- Needed: 240 a year, twelve a machine, to join walkway brackets and cable-tray arms to box-section legs and beams with 12 mm walls.
- Datum: the top of the bracket's horizontal arm.
- Arm: 40 wide x 60 high hollow section, square to the wall.
- Brace: 30 x 30 hollow section, 38 degrees off vertical. Its centre meets this part 440 mm below the datum.
- Two of the twelve carry two level tray arms instead, with tops 44 and 364 mm down. Two more carry a single tray arm each, at the middle of their length. They stand on a leg, with one long edge flush with its side, and that corner is rounded to 24 mm too.
- On the beams, the box's top is 6 mm above the datum and its edge is rounded to 24 mm.
- Load: 1.5 kN on the walkway, 434 mm out from this part.
- Damp, dusty hall.

On a beam, the arm's upper 18 mm lies beside the rounded edge, where a tube end would find no wall to weld to. A flat bar bridges that and gives arm and brace one common foot. The two bars at the leg's corner have 36 mm of their width on flat wall; they are welded along the long edge there and across both ends as far as the flat goes.

S235 flat, 60 x 6, is sawn to length and welded on. The width leaves 10 mm beside the arm and 15 beside the brace for their welds. The brace's slanted end is 30 / sin 38° = 49 mm high, so it reaches 464 mm down; 470 mm of length takes it in. The lower tray arm ends at 424 mm and fits too.

The walkway load pulls at the top with 1.5 x 434 / 410 = 1.6 kN, which is little for welds along a 60 mm bar. There are no holes, so the piece costs two saw cuts.

The model, in FreeCAD:

```python
"""Bracket back. Its top end, at the brief's datum, lies on z = 0, and z runs down the wall."""

import FreeCAD as App
import Part
from FreeCAD import Vector

BRACKET_BACK = (60, 6, 470)


def bar(w, h, length):
    return Part.makeBox(w, h, length, Vector(-w / 2, -h / 2, 0))


def make_bracket_back():
    return bar(*BRACKET_BACK)


result = make_bracket_back()
Part.show(result)
```
